- Backs the upright seam between plastic shells on each flank of a robot and ties them to a level plate. Distances are from the robot's axis, heights from the plate's top.
- Plate: M4 threads at 190 mm, 9 mm either side of the seam.
- Shells: flat inner pads at 210.8 mm, with countersunk M3 holes 9 mm either side of the seam at heights 87, 129, 172 and 272.
- A pull-off trim strip has pegs on the seam at 22, 108 and 247, for grommets that need 7.5 mm holes.
- On the right flank only, a 16 mm push button sits on the seam at 209.
- On the left flank a door of 202 mm radius sweeps past inside.
- 6,000 a year, for both flanks.

Only 8.8 mm separates the shells' pads from the passing door, so the strap has to be thin where it stands. A 2 mm steel sheet leaves room for M3 press nuts on its inner face, about 5 mm clear of the door. Plastic bosses with thread-forming screws would not fit there.

It is an L. A short foot lies on the plate under two M4 screws, and the 30 mm wide upright runs 282 mm up, 10 mm past the highest shell screws. Eight press nuts take screws from outside, four in each edge of the seam. Three 7.5 mm holes down the middle hold the trim's grommets, so the trim covers the screws.

All holes are symmetrical about the seam, so one piece serves both flanks when turned round. The 16.2 mm button hole stays empty on the left; that costs less than a second part. It is laser-cut, bent once and zinc plated.

CAD program (CadQuery, mm):

```python
"""Seam strap. Here z counts from the floor: the plate's top, from which the brief counts heights, is at z = 443."""

import cadquery as cq

STRAP_X, STRAP_Y, STRAP_SCREWS = 210.8, 9, (530, 572, 615, 715)
STRIP_PEGS = (465, 551, 690)
TRIM_GROMMET = (7.5, 5)
BUTTON_D = 16
RELEASE_Z = 652
CLEAR = {3: 3.4, 4: 4.5, 5: 5.5, 6: 6.6}
PRESS_HOLE = {3: 4.5, 4: 5.5}  # for knurled press nuts in sheet
PLATE = 4
THIN = 2
DRIVE_Z = 439
DRIVE_TOP = DRIVE_Z + PLATE
STRAP_FEET = [(190, STRAP_Y), (190, -STRAP_Y)]

foot_end, top = STRAP_FEET[0][0] - 9, STRAP_SCREWS[-1] + 10
inner_x, inner_z = STRAP_X - THIN, DRIVE_TOP + THIN

strap = (
    cq.Workplane("XZ")
    .polyline([
        (foot_end, DRIVE_TOP),
        (STRAP_X, DRIVE_TOP),
        (STRAP_X, top),
        (inner_x, top),
        (inner_x, inner_z),
        (foot_end, inner_z),
    ])
    .close()
    .extrude(STRAP_Y + 6, both=True)
)
strap = strap.edges("|Y").edges(cq.selectors.NearestToPointSelector((inner_x, 0, inner_z))).fillet(THIN)
strap = strap.edges("|Y").edges(cq.selectors.NearestToPointSelector((STRAP_X, 0, DRIVE_TOP))).fillet(2 * THIN)

strap = (
    strap
    .copyWorkplane(cq.Workplane("XY", origin=(0, 0, inner_z)))
    .pushPoints(STRAP_FEET)
    .hole(CLEAR[4], THIN)
    .copyWorkplane(cq.Workplane("YZ", origin=(STRAP_X, 0, 0)))
    .pushPoints([(s * STRAP_Y, z) for s in (1, -1) for z in STRAP_SCREWS])
    .hole(PRESS_HOLE[3], THIN)
    .pushPoints([(0, z) for z in STRIP_PEGS])
    .hole(TRIM_GROMMET[0], THIN)
    .pushPoints([(0, RELEASE_Z)])
    .hole(BUTTON_D + 0.2, THIN)
)

result = strap
```
